- Two of these, side by side, hang a robot's housing from its ceiling trolley, and each hides a cable.
- Datum: the strut's lower end. The upper end is 486 mm higher and 108 mm further back; both ends are vertical.
- Sockets: 18.1 mm bores, 32 mm deep below and 22 mm deep above. An M5 set screw enters each from the side, 10 mm from the strut's end, square to the offset. It comes from the left on one strut and from the right on the other.
- Up to 125 mm above the datum, the space within 88 mm forward of the upper end's axis belongs to the housing.
- A 4.5 mm cable is drawn through with its contacts crimped on.
- Load: half of 19 kg, and 80 N m of fore-and-aft bending at the upper socket from a knock.
- In full view; 200 a year.

A cable inside and bending from outside both point to a tube, and the sockets set it at 18 mm. The wall follows from the knock. With 3 mm the section modulus is 460 mm³ and the stress 80,000/460 = 174 MPa. With 2 mm it would be 220 MPa, above the 205 MPa at which 304 yields. The 12 mm bore still passes the cable and its contacts.

Two opposite bends of 25 degrees make the 108 mm offset. A centreline radius of 60 mm, over three diameters, bends cleanly and lets the cable slide round. The slanted stretch ends high enough to stay about 90 mm forward where the housing begins.

A 5.1 mm hole goes through both walls, 10 mm from each end, so the set screw can lock in the tube from either side and one part serves left and right. The holes lie on the neutral axis of the knock. Stainless needs only polishing, with no paint to chip.

The model, in OpenSCAD:

```openscad
// Strut. The origin lies on the upper end's axis, 30 above the lower end; +y points back.

$fn = 96;

RAIL_Z = 1297;  // underside of the trolley's rail, over the raised robot's lowest point
DECK_Z = 697;  // underside of the housing's deck, over the same point; the strut's z = 0 lies here
CHASSIS_Z = -144;
STRUT_D = 18;
STRUT_WALL = 3;
STRUT_Y = -108;
STRUT_ANGLE = 25;
STRUT_R = 60;
STRUT_TOP = RAIL_Z + CHASSIS_Z - DECK_Z;
STRUT_KNEE = 310;
STRUT_END = -30;
STRUT_SHIN = STRUT_KNEE + STRUT_Y / tan(STRUT_ANGLE);
STRUT_PIN = 10;

BEND_STEPS = 12;
eps = 0.01;


// A round rod along the strut's bent axis, longer by over at both ends.
module rod(d, over = 0) {
    tangent = STRUT_R * tan(STRUT_ANGLE / 2);
    step = STRUT_ANGLE / BEND_STEPS;

    // [y, z, tilt] of each cross-section, from the top down
    stations = concat(
        [[0, STRUT_TOP + over, 0]],
        [for (i = [0:BEND_STEPS]) let (a = i * step)
            [STRUT_R * (cos(a) - 1), STRUT_KNEE + tangent - STRUT_R * sin(a), a]],
        [for (i = [0:BEND_STEPS]) let (a = STRUT_ANGLE - i * step)
            [STRUT_Y + STRUT_R * (1 - cos(a)), STRUT_SHIN - tangent + STRUT_R * sin(a), a]],
        [[STRUT_Y, STRUT_END - over, 0]]
    );
    n = $fn;
    last = len(stations) - 1;

    polyhedron(
        points = [for (s = stations, j = [0:n - 1])
            let (u = d / 2 * cos(j * 360 / n), v = d / 2 * sin(j * 360 / n))
            [u, s[0] + v * cos(s[2]), s[1] - v * sin(s[2])]],
        faces = concat(
            [[for (j = [n - 1:-1:0]) j]],
            [for (i = [0:last - 1], j = [0:n - 1]) let (k = (j + 1) % n)
                [i * n + j, i * n + k, (i + 1) * n + k, (i + 1) * n + j]],
            [[for (j = [0:n - 1]) last * n + j]]
        ),
        convexity = 4
    );
}


// Cutters for holes that run along +x from the points.
module holes(points, d, depth) {
    for (p = points)
        translate(p)
            rotate([0, 90, 0])
                cylinder(d = d, h = depth);
}


difference() {
    rod(STRUT_D);
    rod(STRUT_D - 2 * STRUT_WALL, eps);
    holes([[-STRUT_D, 0, STRUT_TOP - STRUT_PIN], [-STRUT_D, STRUT_Y, STRUT_END + STRUT_PIN]], 5.1, 2 * STRUT_D);
}
```
